When a travelling carriage reaches its home position, this part must interrupt a slotted optical sensor.

- Datum: the slot's middle plane is y 0; z 0 is the carriage's underside, with z measured downward. Travel is along x.
- The sensor's slot is 5 mm wide. It opens at z 24 and its floor is at z 31.5.
- Two M2 threads in the carriage's underside, 8 mm apart along x, at y 8.
- Wheels on both sides leave 59 mm along x at the slot's plane.
- It passes at up to 600 mm/s without touching and must stay straight when brushed in cleaning. Solvent vapour is present.
- One per instrument, 300 instruments a year.

A folded strip is enough, since the part carries nothing but itself. I use 1 mm 304 stainless steel: opaque to the sensor, proof against the vapour without a coating, and stiff enough over a 30 mm blade.

The blade hangs in the slot's middle plane with 2 mm of air on each side. It ends at z 30, so it covers 6 mm of the slot's depth and stays 1.5 mm off the floor. The foot reaches 12 mm to one side and has two 2.4 mm holes for the M2 screws, whose play allows the blade to be squared to the slot.

The strip is 14 mm wide along the travel, about a quarter of the space between the wheels. Foot and blade share that width, so the blank is a plain rectangle with one bend. It is laser-cut, folded and tumbled.

The part in build123d (millimetres):

```python
"""X flag. Here y is the brief's z, down from the carriage's underside; x is the brief's y reversed; z runs along the travel."""

from functools import cache
from build123d import *

UP = (0, 0, 1)
RIGHT = (1, 0, 0)
FRONT = (0, -1, 0)
REAR = (0, 1, 0)
CUT = Mode.SUBTRACT


def grid(us, vs):
    return [(u, v) for u in us for v in vs]


def pair(middle, apart):
    return (middle - apart / 2, middle + apart / 2)


CLEAR = {1.6: 1.8, 2: 2.4, 3: 3.4, 4: 4.5, 5: 5.5, 6: 6.6}
FLAG_THICK = 1
PLATE = 8
X_RANGE = (-10, 635)
SEAM_Z = 385
BEAM_Y = 196
BEAM_WALL = 4
TRACK_APEX = 55.5
X_WHEEL = dict(d=30.7, root=25.4, width=11.1, bore=14, collar=13, thread=6, rise=11.5)
ARM_Z = (432, 478)
CARRIAGE_X = -312
UNDER_CARRIAGE = ARM_Z[0] - PLATE
X_WHEELS = grid(pair(CARRIAGE_X, 90), pair(BEAM_Y, 2 * TRACK_APEX + X_WHEEL["root"]))
X_SENSOR = (CARRIAGE_X + X_RANGE[0], X_WHEELS[0][1])
X_FLAG_SCREWS = grid(pair(CARRIAGE_X - 4, 8), [X_SENSOR[1] + 8])


def at_y(y, spots):
    return [(u, y, v) for u, v in spots]


def seat(point, way=UP, across=None):
    """A place whose z looks along way."""
    return Location(Plane(origin=point, x_dir=across or (REAR if abs(way[0]) > 0.5 else RIGHT), z_dir=way))


def outline(*corners, mode=Mode.ADD):
    """A polygon in the sketch; a corner (u, v, r) is rounded."""
    with BuildSketch() as shape:
        Polygon(*[c[:2] for c in corners], align=None)
        for u, v, radius in (c for c in corners if len(c) == 3):
            fillet(shape.vertices().sort_by_distance((u, v, 0))[0], radius)
    face = shape.face()
    add(face if face.normal_at().Z > 0 else -face, mode=mode)


def folded(thickness, *path):
    """The section of a bent sheet that lies left of the path; the inside radius is one thickness."""
    points = [Vector(*p) for p in path]
    normals = [Vector(0, 0, 1).cross(b - a).normalized() for a, b in zip(points, points[1:])]
    near, far = [path[0]], [tuple(points[0] + normals[0] * thickness)[:2]]
    for point, before, after in zip(points[1:], normals, normals[1:]):
        radii = (2 * thickness, thickness)[::1 if before.cross(after).Z > 0 else -1]
        near.append((point.X, point.Y, radii[0]))
        far.append((*tuple(point + (before + after) * thickness)[:2], radii[1]))
    outline(*near, path[-1], tuple(points[-1] + normals[-1] * thickness)[:2], *far[::-1])


def plane_z(z):
    return Plane.XY.offset(z)


@cache
def turned(*profile):
    """A solid of revolution about z from its corners (radius, z)."""
    with BuildPart() as solid:
        with BuildSketch(Plane.XZ):
            outline(*profile)
        revolve(axis=Axis.Z)
    return solid.part


def stand(points, way, solid, mode=Mode.ADD):
    with Locations(*[seat(p, way) for p in points]):
        add(solid, mode=mode)


def hole(points, way, d, depth, lead=0, point=False):
    """Holes in the face that looks along way, with a lead-in chamfer and a drill's point if wanted."""
    mouth = [(d / 2 + lead, 0), (d / 2, -lead)] if lead else [(d / 2, 0)]
    stand(points, way, turned((0, 0), *mouth, (d / 2, -depth), (0, -depth - 0.3 * d * point)), CUT)


def flag(foot, blade, width):
    """A strip along z: its foot lies on y = 0 toward -x, its blade stands in x = 0."""
    with BuildSketch(plane_z(-width / 2)) as section:
        folded(FLAG_THICK, (-foot, 0), (FLAG_THICK / 2, 0), (FLAG_THICK / 2, blade))
    extrude(section.sketch, amount=width)


with BuildPart() as strip:
    flag(12, UNDER_CARRIAGE - SEAM_Z - BEAM_WALL - 5, 14)
    hole(at_y(0, grid([X_SENSOR[1] - X_FLAG_SCREWS[0][1]], pair(0, 8))), FRONT, CLEAR[2], FLAG_THICK)

result = strip.part
```
